- Two of these pieces line a return bore in a steel guide block and lead unloaded rollers through it in single file.
- Bore: 11.2 mm in diameter, 139.8 mm long, open at both ends.
- Rollers: 5 mm in diameter, 8.8 mm long, edges chamfered 0.7 mm. They lie across the bore and must stay square to it.
- A plastic cap closes each end of the block. Its roller passage continues the bore's; where they meet it is 5.3 mm high and, through its draft, 9.25 mm wide at one end of the bore and 9.37 mm at the other. Across the bore, centred on it and parallel to the rollers' axes, the cap has a slot 2.5 mm wide and 2.8 mm deep to set the tube's angle.
- Range 0 to 70 °C, in grease; assembled at 20 °C.
- 160,000 a year.

A whole tube would need a slender core 139 mm long. Split along the passage, each half is an open trough that lifts straight off its core. Acetal slides well against steel and suits grease.

The outside is 11.05 mm, to slip into the bore. The passage is 5.3 × 9.05 mm with bevelled corners, which the rollers' chamfers allow. They keep at least 0.5 mm of wall, where square corners would leave 0.3 or less. Each mouth widens to 5.7 × 9.4 mm, so a small step at the cap can't catch a roller.

Ears run on 2.4 mm past the bore at each end. In pairs they are 2.4 mm thick and key the tube in the caps' slots; their points find the slots. Body and ears have 0.4 mm of room at each end: at 70 °C the tube outgrows the steel by about 0.7 mm in all. The back is flat, which keeps the gate's scar off the bore.

CAD program (build123d, mm):

```python
"""Tube half."""

from math import sqrt
from build123d import *

ROOT2 = sqrt(2)
ROLLER_D, ROLLER_L, ROLLER_CHAMFER = 5, 8.8, 0.7
END_PLAY = 0.25
PLAY = 0.3
MOUTH_W, MOUTH_H, FLARE_L, FLARE_ANGLE = 9.4, 5.7, 4, 4  # funnels at the tube's ends
CONTACT_L = ROLLER_L - 2 * ROLLER_CHAMFER
PASSAGE_W, PASSAGE_H = ROLLER_L + END_PLAY, ROLLER_D + PLAY
CORNER = (CONTACT_L + ROLLER_D) / 2 / ROOT2  # from a roller's centre to its chamfers
PASSAGE_CORNER = CORNER + END_PLAY / 2
BODY_L = 139.8
BORE_D = 11.2
TUBE_D, TUBE_H, EAR_T, EAR_TIP, EAR_L = 11.05, 10.6, 1.2, 0.4, 2.4
TUBE_GAP = 0.4
END = BODY_L / 2


def straight_passage(width, corner, end):
    """The rollers' way along the body, with a funnel at each end."""
    with BuildPart() as passage:
        with BuildSketch(Plane.XY.offset(end)) as mouth:
            Rectangle(MOUTH_H, MOUTH_W)
        extrude(amount=FLARE_L)
        extrude(mouth.sketch, amount=-FLARE_L, taper=FLARE_ANGLE)
        mirror(about=Plane.XY)
        Box(PASSAGE_H, width, BODY_L)
        Box(2 * corner, 2 * corner, 2 * BODY_L, rotation=(0, 0, 45), mode=Mode.INTERSECT)
    return passage.part


end, radius = END - TUBE_GAP, TUBE_H / 2
passage = straight_passage(PASSAGE_W, PASSAGE_CORNER, end)
with BuildPart() as half:
    with BuildSketch(Plane.XZ):  # pointed ears key the tube in the caps; the flat back keeps the gate's scar off the bore
        Polygon((0, 0), (radius, 0), (radius, end), (EAR_T, end), (EAR_T, END + EAR_L / 2), (EAR_TIP, END + EAR_L),
                (0, END + EAR_L), align=None)
        mirror(about=Plane.XZ)
    extrude(amount=BORE_D, both=True)
    Cylinder(TUBE_D / 2, 2 * BODY_L, mode=Mode.INTERSECT)
    add(passage, mode=Mode.SUBTRACT)

result = half.part
```
